- Lines the centre hole of a glass patio table, so that a parasol pole of 32 to 38 mm never touches the glass.
- Datum is the glass's upper face. The hole is 50 mm across. The underside is rippled, so the thickness at the hole lies anywhere from 4.5 to 5 mm.
- The buyer pushes it in from above by hand; it must then stay when poles are pulled out.
- When no parasol is used, a plug closes it. The plug has a 50 mm flange and a springy skirt, 46.8 mm across at the flange and 46.4 mm at its tip, 12 mm down. The skirt should stick by friction, about 0.2 mm a side at the tip.
- Sunlight, rain and frost.
- One a table: 50,000 a year.

The ring has to snap under glass of uncertain thickness, so it is moulded in soft, UV-stable polyethylene (LDPE), with its sleeve slit into twelve fingers.

The fingers are 49.6 mm across for the 50 mm hole. From 4 mm below the glass's upper face they slope outward, to a bead at 8 mm that stands 0.8 mm beyond the hole's edge. The slope reaches the hole's radius 4.8 mm down: it grips the thickest glass, and at the thinnest the ring can lift 0.3 mm before the slope stops it. Below the bead they taper in again, to lead the ring into the hole.

The flange is 64 mm across and 2.5 mm thick, and laps the glass by 7 mm all round.

The bore narrows from 47 to 45.5 mm. That clears a 38 mm pole, and 12 mm down it is about 0.2 mm a side tighter than the plug's skirt. Two slides in the mould release the beads.

The model, in FreeCAD:

```python
"""Umbrella ring."""

from math import radians, tan
import FreeCAD as App
import Part
from FreeCAD import Vector

DRAFT = 1  # of the mouldings
SLIT = 2  # in their springy sleeves and skirts
GLASS_T = 5
GLASS_HOLE = 50
RIPPLE_DEPTH = 0.5
RING_D, RING_T = 64, 2.5
RING_BORE, RING_BORE_DRAFT = 47, 2.5  # for umbrella poles of 32 to 38
RING_SLEEVE, RING_PLAY, RING_BEAD, RING_BEAD_AT, RING_FINGERS = 15, 0.2, 0.8, 8, 12

Z_AXIS = Vector(0, 0, 1)


def slits(length, fingers):
    # Slits down from z = 0 part a sleeve or skirt into springy fingers
    top = SLIT / 2
    bottom = top + length * tan(radians(DRAFT))
    reach = (RING_D - RING_BORE) / 2
    x = RING_BORE / 2 - reach
    points = [
        Vector(x, y, z)
        for y, z in [(-top, 0), (-bottom, -length), (bottom, -length), (top, 0)]
    ]
    profile = Part.Face(Part.makePolygon(points + points[:1]))
    slit = profile.extrude(Vector(2 * reach, 0, 0))
    return [slit.rotated(Vector(), Z_AXIS, i * 360 / fingers) for i in range(fingers)]


def ring_section():
    sleeve, tip = GLASS_HOLE / 2 - RING_PLAY, RING_BORE / 2 - (RING_T + RING_SLEEVE) * tan(radians(RING_BORE_DRAFT))
    points = [
        Vector(x, 0, z)
        for x, z in [
            (RING_BORE / 2, RING_T), (tip, -RING_SLEEVE), (sleeve - RING_BEAD / 2, -RING_SLEEVE),
            (GLASS_HOLE / 2 + RING_BEAD, -RING_BEAD_AT), (sleeve, 2 * RIPPLE_DEPTH - GLASS_T), (sleeve, 0),
            (RING_D / 2, 0), (RING_D / 2 - RING_T * tan(radians(DRAFT)), RING_T),
        ]
    ]
    return Part.Face(Part.makePolygon(points + points[:1]))


# The flange lies on the glass. The sleeve is slit into fingers, whose beads snap under the glass
ring = ring_section().revolve(Vector(), Z_AXIS, 360)
top_edges = [e for e in ring.Edges if e.BoundBox.ZMin > RING_T - 0.01]
rim = max(top_edges, key=lambda e: e.Curve.Radius)
ring = ring.makeFillet(1.5, [rim])
ring = ring.cut(slits(RING_SLEEVE, RING_FINGERS)).removeSplitter()

result = ring
Part.show(result)
```
